Some users want to lay a 20 x 40 slot 6 profile across the carriage of our linear axis. Give them a plate for it, packed loose with the axis, 500 a year.

Datum is the middle of the carriage's load face. The carriage is 62 mm across the travel and 40 mm along it. It has four M5 holes on 46 across by 26 along, threaded 13 mm deep. The sides of the carriage drop away below the face, so there is open space beyond 31 mm either side.

The profile lies flat on top, across the travel, with its two slots 10 mm either side of the middle. Its M5 hammer nuts are 4.2 mm high in slots 5.5 mm deep. Nothing may stand up under the profile, and it must come off without loosening the plate.

The kit holds M5 x 16 and M5 x 20 screws. The load is 25 kg, level, indoors.

The profile covers the middle of the plate, so the two sets of screws work from opposite sides. Four M5 x 20 go down into the carriage with their heads sunk 6 mm, below the surface. Four M5 x 16 come up from underneath at 43 mm either side, outside the carriage, where a key reaches them. The profile can then come off alone.

The screws set the thickness. At the ends, 17 - 6 = 11 mm is clamped, so 5 mm of the M5 x 16 enters the slot: through the 4.2 mm nut and short of the 5.5 mm floor. In the middle a recess 66 mm wide and 2 mm deep straddles the carriage, and the M5 x 20 enters 11 mm of thread.

Strength is no issue. All 250 N at one end's screws acts 20 mm outside the carriage's screws. That is 5 N·m, or about 6 MPa in the section left between their holes. The plate is 110 x 40 mm, milled from 6061-T6 in two set-ups and anodised black.

The model, in build123d:

```python
"""Mounting plate. Straddles the load face; its end holes have a slot 6 profile's pitch, and the hammer nuts drop into its slots.

x runs across the travel; z = 0 is the underside of the ends, 2 mm below the load face.
"""

from build123d import *

EDGE = 0.5  # edge break and lead-in
M5 = 5
CLEAR = {2.5: 2.7, 3: 3.2, 4: 4.5, 5: 5.5, 6: 6.6}
COUNTERBORE = {4: (8, 5.2), 5: (10, 6), 6: (11, 5)}  # diameter, depth
SLOT_PITCH = 20
LOAD_PATTERN = (26, 46)
MOUNT_L, MOUNT_W, MOUNT_T, MOUNT_R, MOUNT_RECESS_L, MOUNT_RECESS_DEPTH, MOUNT_END_PITCH = 110, 40, 17, 3, 66, 2, 86


def grid(dx, dy):
    return [(-dx / 2, -dy / 2), (dx / 2, -dy / 2), (dx / 2, dy / 2), (-dx / 2, dy / 2)]


MOUNT_HOLES = grid(*LOAD_PATTERN[::-1])
MOUNT_END_HOLES = grid(MOUNT_END_PITCH, SLOT_PITCH)
UP = (Align.CENTER, Align.CENTER, Align.MIN)


def outlines(part):
    """The outer edges of the lowest and the highest face."""
    faces = part.faces().sort_by(Axis.Z)
    return faces[0].outer_wire().edges() + faces[-1].outer_wire().edges()


def counterbored(size):
    """The sizes of a cap screw's sunk hole."""
    return dict(radius=CLEAR[size] / 2, counter_bore_radius=COUNTERBORE[size][0] / 2, counter_bore_depth=COUNTERBORE[size][1])


with BuildPart() as plate:
    with BuildSketch():
        RectangleRounded(MOUNT_L, MOUNT_W, MOUNT_R)
    extrude(amount=MOUNT_T)
    chamfer(outlines(plate), EDGE)
    Box(MOUNT_RECESS_L, MOUNT_W, MOUNT_RECESS_DEPTH, align=UP, mode=Mode.SUBTRACT)
    with Locations(*[(x, y, MOUNT_T) for x, y in MOUNT_HOLES]):
        CounterBoreHole(**counterbored(M5))
    with Locations(Rot(180, 0, 0)):
        with Locations(*MOUNT_END_HOLES):
            CounterBoreHole(**counterbored(M5))

result = plate.part
```
